Two keys on top of a robot vacuum, power and return, work two small switches under its deck. Datum: midway between the keys, at the deck's underside.

- Deck and trim are 6 mm thick together, with two holes of 15 mm, 11 mm to either side.
- Two round seats, 7.2 mm across and 3 mm long, hang down 28 mm to either side. Between their spacing and the part's own, allow a scatter of ±0.26 mm.
- The switches' plungers, 3.5 mm across, lie under the keys' centres with their tops 11 mm below the datum. They travel 0.35 mm.
- One lamp on the board between the switches should light both keys.
- Key tops level with the trim, or up to 0.5 mm proud. Neither key may stick or press the other's switch.
- 100,000 a year; fit both keys in one go.

Both keys are one moulding in frosted clear ABS, so a single lamp lights them and they go in together. A collar for each seat is joined to the other by a stiff bar, and each key hangs on its own arm, so pressing one leaves the other alone.

The arms are 5 mm wide and 1 mm thick. A key moves 0.25 mm to meet its plunger and 0.35 mm with it. The arm bends along the 5 mm between collar and key, so the key turns about a point some 9.5 mm from its centre. That is 0.6 mm at 9.5 mm, or 3.6°, and strains the arm by about 1 % at its root, which ABS bears.

The collars are glued to the seats. One has a round hole of 7.26 mm and locates the part. The other has a slot 8 mm long, which takes up (0.06 + 0.8) / 2 = 0.43 mm, more than the 0.26 mm of scatter. At rest the keys, 13.6 mm across, therefore stay free in their holes. Pressed, a key leans by 3.6°, which brings its top edge, 8.4 mm above the arm, 0.53 mm inward. Of its 0.84 mm of room there, 0.31 mm is left. The key beside the slot may already sit 0.03 + 0.26 × 39 / 56 = 0.21 mm inward, and still has 0.1 mm. A key 14 mm across would have only 0.11 mm left for that 0.21 mm, and could rub on the trim and stick. They stand 0.3 mm proud, are hollow for an even wall, and press through stems of 3.2 mm.

The part in FreeCAD (millimetres):

```python
"""Buttons. Power and return keys, each on a thin arm from its own collar.

The brief's datum lies at (0, -134, 77.6); z points up, and +x to the robot's left.
"""

import math
import FreeCAD as App
import Part
from FreeCAD import Vector

DRAFT = 1
SHELL_WALL = 3
GLUE = 0.06
CEILING = 77.6
TRIM_T = 3
DECK = CEILING + SHELL_WALL
TOP = DECK + TRIM_T


def both(*points):
    return [(side * x, y) for x, y in points for side in (1, -1)]


BOARD_T = 1.6
FRONT_BOARD_Z = 60
FRONT_BOARD_SCREWS = both((28, -134))
BUTTONS = both((11, -134))
BUTTON_D = 13.6  # leaves a pressed key room to lean in its hole of 15
KEY_HEIGHT = 5
KEY_STRIP = CEILING - 2.6
KEY_SEAT_D, KEY_SLOT = 7.2, 8  # the seats of the buttons' collars, and the length of the right collar's slot
KEY_GAP = 0.25


def rect(u0, u1, v0, v1, start, end):
    return Part.makeBox(u1 - u0, v1 - v0, end - start, Vector(u0, v0, start))


def discs(d, start, end, centres, angle=0):
    """Discs extruded from one level to another, narrowing by their draft as they go."""
    height, way = abs(end - start), Vector(0, 0, math.copysign(1, end - start))
    if not angle:
        return [Part.makeCylinder(d / 2, height, Vector(u, v, start), way) for u, v in centres]
    end_r = d / 2 - height * math.tan(math.radians(angle))
    return [Part.makeCone(d / 2, end_r, height, Vector(u, v, start), way) for u, v in centres]


def oval(length, width, start, end, centre):
    u, v = centre
    a, r = (length - width) / 2, width / 2
    wire = Part.Wire([
        Part.LineSegment(Vector(u - a, v - r, start), Vector(u + a, v - r, start)).toShape(),
        Part.Arc(Vector(u + a, v - r, start), Vector(u + a + r, v, start), Vector(u + a, v + r, start)).toShape(),
        Part.LineSegment(Vector(u + a, v + r, start), Vector(u - a, v + r, start)).toShape(),
        Part.Arc(Vector(u - a, v + r, start), Vector(u - a - r, v, start), Vector(u - a, v - r, start)).toShape(),
    ])
    return Part.Face(wire).extrude(Vector(0, 0, end - start))


def pair(shape):
    """A shape on the left with its mirror image on the right."""
    return [shape, shape.mirror(Vector(0, 0, 0), Vector(1, 0, 0))]


(x, y), (boss_x, _) = BUTTONS[0], FRONT_BOARD_SCREWS[0]
bar = rect(-boss_x, boss_x, y - 12, y - 9.5, KEY_STRIP, CEILING)
legs = pair(rect(boss_x - 2, boss_x + 1, y - 12, y, KEY_STRIP, CEILING))
collars = discs(10.4, KEY_STRIP, CEILING, FRONT_BOARD_SCREWS)
arms = pair(rect(x + 5, boss_x, y - 2.5, y + 2.5, KEY_STRIP, KEY_STRIP + 1))
flanges = discs(BUTTON_D + 2, KEY_STRIP, KEY_STRIP + 1, BUTTONS)
keys = discs(BUTTON_D, KEY_STRIP + 1, TOP + 0.3, BUTTONS, DRAFT)

buttons = bar.multiFuse(legs + collars + arms + flanges + keys).removeSplitter()
for hollow in discs(BUTTON_D - 3, KEY_STRIP, TOP - 1.2, BUTTONS, DRAFT):
    buttons = buttons.cut(hollow)
buttons = buttons.multiFuse(discs(3.2, TOP - 1, FRONT_BOARD_Z + BOARD_T + KEY_HEIGHT + KEY_GAP, BUTTONS, DRAFT))
buttons = buttons.cut(discs(KEY_SEAT_D + GLUE, KEY_STRIP - 1, DECK, FRONT_BOARD_SCREWS[:1])[0])  # locates the keys
buttons = buttons.cut(oval(KEY_SLOT, KEY_SEAT_D + GLUE, KEY_STRIP - 1, DECK, FRONT_BOARD_SCREWS[1]))  # keeps them in line, and takes up the scatter of the seats' distance

result = buttons.removeSplitter()
Part.show(result)
```
